This is the inner ring of a tapered roller bearing, pressed onto an axle's pinion shaft. Heights run from its narrow front face.

- Shaft 30.162 mm; shoulder at 21.433 mm height, fillet R2.0.
- 18 rollers share an apex on the axis, 56.92 mm before the front face. Their axes lie at 19.26°, their inner contact lines at 16.52°.
- Roller ends, from the apex: small, 5.96 mm diameter, at 62.3 mm; large, 7.5 mm diameter, at 78.4 mm, a 64 mm radius sphere with a 3.3 mm central recess.
- Each roller presses with 16.3 kN, and 1.56 kN toward its large end. The ring must stop it.
- Handled loose, rollers lift up to 0.6 mm and must not slide off the front.
- At assembly the ring enters front first through a 38.1 mm opening between the rollers.
- Cage bore: 39.6 mm at the front, 53.5 mm from 17.6 mm height up.
- Recesses: slim boring bar only.
- 200,000 a year.

The ring is 100Cr6: forged, turned from both ends, hardened to 61 HRC, ground and oiled. Two ribs frame the raceway.

The large rib takes the 1.56 kN. Its face leans 17.4° to touch the rollers' spherical ends 1.7 mm above the raceway. That is midway between the undercut, which the boring bar makes 1.3 mm high, and the roller's recess, which starts at 2.1 mm. The rollers' push, 204 N for each mm round the 3.04 mm thick root, passes 2.56 mm from its middle and bends it to 6 × 204 × 2.56 / 3.04² = 340 MPa, before the R0.4 notch. At 51 mm diameter the rib clears the cage by over 1 mm.

The small rib is 1.4 mm high, well over the 0.6 mm a roller can lift. At 38.0 mm diameter it just passes the 38.1 mm opening, helped by a 0.5 mm rounded lead-in.

A groove at the small rib and the undercut at the large one let the grinding wheel run out. The bore's back corner, 2.5 mm high, clears the shaft's fillet.

The part in CadQuery (millimetres):

```python
"""Cone."""

import cadquery as cq
from math import asin, atan2, cos, degrees, radians, sin, sqrt, tan

BORE = 30.162  # shaft seat, ABMA 19.2 inch series
WIDTH = 21.433  # 27/32 in, from the housing's shoulder to the shaft's, ABMA 19.2 inch series; the cone is as wide
ROLLER_D = 7.5
PITCH_D, ROLLER_TOP = 51.8, 17.2  # the circle through the middles of the large ends, and its height
ROLLER_L = 16.2  # rates the bearing at 63 kN static (ISO 76) and 50 kN dynamic (ISO 281)
END_R = 64  # the large end is a sphere
CUP_ANGLE = 22  # contact angle
TAPER = degrees(atan2(sin(radians(CUP_ANGLE)), PITCH_D / ROLLER_D + cos(radians(CUP_ANGLE))))  # half angle of a roller
AXIS_ANGLE, CONE_ANGLE = CUP_ANGLE - TAPER, CUP_ANGLE - 2 * TAPER
LARGE_END = ROLLER_D / 2 / sin(radians(TAPER))  # from the apex
SMALL_END = LARGE_END - ROLLER_L
APEX_Z = ROLLER_TOP - LARGE_END * cos(radians(AXIS_ANGLE))
BORE_BACK_CORNER = (1.8, 2.5, 2.5)  # clears the shaft's fillet
STEP_W, STEP_DEPTH = 0.3, 0.2  # a fine step sinks that corner below the ground face
BORE_FRONT_CORNER = (0.6, 1.2, 1.6)
RIB_D, RIB_CORNER = 51, 1
RIB_FOOT_D, RIB_LIP_D = 47.1, 49.5  # the large rib's ground face lies between these
RIB_CONTACT = 1.7  # the rollers bear on it so far above the raceway, midway between the undercut and their recess
UNDERCUT_D, UNDERCUT_W = 43, 1  # grinding run-out in the large rib and the raceway: its floor, and its width in the raceway
UNDERCUT_R, UNDERCUT_CORNER = 0.4, 0.2  # its root, and its corner in the rib
UNDERCUT_ROOF, UNDERCUT_ANGLE = 3, 35  # the slope of its flank in the rib, and the angle between its flanks
SMALL_RIB, SMALL_RIB_CORNER = 1.4, 0.5  # its height and its lead-in
SMALL_RIB_AT = SMALL_END - 0.3  # clear of the running rollers
GROOVE_R, GROOVE_DEPTH = 0.5, 0.15  # grinding run-out in the small rib and the raceway


def on_cone(angle, along, out=0):
    """Radius and height of a point so far from the apex on the cone of that half angle, and so far outside it."""
    a = radians(angle)
    return along * sin(a) + out * cos(a), APEX_Z + along * cos(a) - out * sin(a)


def cone_race(along, out=0):
    return on_cone(CONE_ANGLE, along, out)


def corner(point):
    """Picks the circular edge at that radius and height."""
    return lambda e: (
        e.geomType() == "CIRCLE"
        and abs(e.radius() - point[0]) < 1e-4
        and abs(e.Center().z - point[1]) < 1e-4
    )


def roller_end(r):
    """The point of a roller's large end at radius r."""
    centre = LARGE_END * cos(radians(TAPER)) - sqrt(END_R**2 - ROLLER_D**2 / 4)
    return r, centre + sqrt(END_R**2 - r**2) - SMALL_END


def rib_face(r):
    """The point of the large rib's face at radius r. The face is a cone that touches the rollers' ends."""
    contact = on_cone(AXIS_ANGLE, SMALL_END + roller_end(CONTACT_R)[1], -CONTACT_R)
    return r, contact[1] - (r - contact[0]) * tan(radians(RIB_ANGLE))


def undercut_root(angle):
    """The point of the undercut's root at that angle."""
    a = radians(angle)
    return UNDERCUT_AT[0] + UNDERCUT_R * cos(a), UNDERCUT_AT[1] + UNDERCUT_R * sin(a)


CONTACT_R = ROLLER_D / 2 - RIB_CONTACT
RIB_ANGLE = AXIS_ANGLE - degrees(asin(CONTACT_R / END_R))
RIB_LIP, RIB_FOOT = rib_face(RIB_LIP_D / 2), rib_face(RIB_FOOT_D / 2)
UNDERCUT_AT = (UNDERCUT_D / 2 + UNDERCUT_R, RIB_FOOT[1])
GROOVE_AT = cone_race(SMALL_RIB_AT + GROOVE_R - GROOVE_DEPTH, GROOVE_R - GROOVE_DEPTH)
SMALL_RIB_LIP = cone_race(SMALL_RIB_AT, SMALL_RIB)

r = BORE / 2
back_edge, front_edge = (RIB_D / 2, WIDTH), (SMALL_RIB_LIP[0], 0)
root_start, root_sweep = 90 - UNDERCUT_ROOF, 180 - UNDERCUT_ANGLE
root = [undercut_root(root_start + root_sweep * t) for t in (0, 0.5, 1)]
roof = (RIB_FOOT[0], root[0][1] - (RIB_FOOT[0] - root[0][0]) * tan(radians(UNDERCUT_ROOF)))

wide, high, radius = BORE_FRONT_CORNER
section = cq.Workplane("XZ").moveTo(r + wide, 0).radiusArc((r, high), radius)
wide, high, radius = BORE_BACK_CORNER
section = (
    section.lineTo(r, WIDTH - high)
    .radiusArc((r + wide, WIDTH - STEP_DEPTH), radius)
    .lineTo(r + wide + STEP_W, WIDTH)
    .lineTo(*back_edge)
    .lineTo(RIB_D / 2, RIB_LIP[1])
    .lineTo(*RIB_LIP)
    .lineTo(*RIB_FOOT)
    .lineTo(*roof)
    .lineTo(*root[0])
    .threePointArc(root[1], root[2])
    .lineTo(*cone_race(LARGE_END - UNDERCUT_W))
    .lineTo(*cone_race(SMALL_RIB_AT))
    .lineTo(*SMALL_RIB_LIP)
    .lineTo(*front_edge)
    .close()
)
cone = section.revolve(360, (0, 0, 0), (0, 1, 0))
cone = cone.edges().filter(corner(back_edge)).fillet(RIB_CORNER)
cone = cone.edges().filter(corner(front_edge)).fillet(SMALL_RIB_CORNER)
cone = cone.edges().filter(corner(roof)).fillet(UNDERCUT_CORNER)

groove = cq.Workplane("XZ").moveTo(*GROOVE_AT).circle(GROOVE_R).revolve(360, (0, 0, 0), (0, 1, 0))
result = cone.cut(groove)
```
